- Front support of a floor robot that also pivots on the spot; it rolls in a swivelling fork.
- Axle: fixed steel pin of 2.96 mm, 12 mm above the floor, 8 mm from the swivel axis.
- Fork cheeks: at least 16.9 mm apart beside the roller.
- The fork's round skirt has an inside radius of 20.8 mm about the swivel axis at the pin's height. The swivel stem's head comes within 4.5 mm sideways and 12.8 mm above the pin's centre.
- Carries 1 to 10 N, more when someone leans on the robot. Up to 0.3 m/s, about 240 rpm.
- Hair, grit and damp; it must not mark floors.

The pin's height fixes the radius at 12 mm. That leaves 0.8 mm to the fork's skirt and about 1.6 mm to the stem's head.

Width is free, and 16 mm nearly fills the fork, which spreads the load on carpet and leaves hair only a narrow slot at each end. A plain cylinder that wide would scrub whenever the fork swivels. The tread is therefore crowned: only the middle 2 mm is full size, and it falls 0.4 mm by 4 mm from the centre and 1.8 mm at the edges.

Nylon runs dry on steel at this light load, resists grit and leaves no marks. The bore is 3.2 mm, loose enough for damp and dirt.

Both ends are hollowed, leaving a 2 mm web between hub and rim, so the moulding has no thick core to sink and stays round. The hollows are 7 mm deep and open toward the cheeks, so hair and grit that pass the slots can gather there: a weak spot to watch in a trial on hairy carpet.

CAD program (FreeCAD, mm):

```python
"""Caster roller. The origin is its middle, on the pin's centre line, and z runs along the pin."""

import math
import FreeCAD as App
import Part
from FreeCAD import Vector

SIDES = (-1, 1)  # the roller's two ends, along z
CASTER_R = 12
CASTER_W = 16


def pocket(z0, z1, outer_d, inner_d, draft):
    """A drafted cut from its mouth z0 to its floor z1."""
    depth = abs(z1 - z0)
    lean = depth * math.tan(math.radians(draft))
    base, way = Vector(0, 0, z0), Vector(0, 0, math.copysign(1, z1 - z0))
    outer = Part.makeCone(outer_d / 2, outer_d / 2 - lean, depth, base, way)
    inner = Part.makeCone(inner_d / 2, inner_d / 2 + lean, depth, base, way)
    return outer.cut(inner)


def revolved(*profile):
    """A profile of (r, z) turned about z."""
    points = [Vector(r, 0, z) for r, z in profile]
    face = Part.Face(Part.makePolygon(points + points[:1]))
    return face.revolve(Vector(0, 0, 0), Vector(0, 0, 1), 360)


def make_caster_roller():
    half, r = CASTER_W / 2, CASTER_R
    roller = revolved((1.6, -half), (r - 1.8, -half), (r - 0.4, -4), (r, -1), (r, 1), (r - 0.4, 4), (r - 1.8, half), (1.6, half))
    for side in SIDES:
        roller = roller.cut(pocket(side * half, side * 1, 2 * r - 6.2, 6.6, draft=1))
    return roller


result = make_caster_roller()
Part.show(result)
```
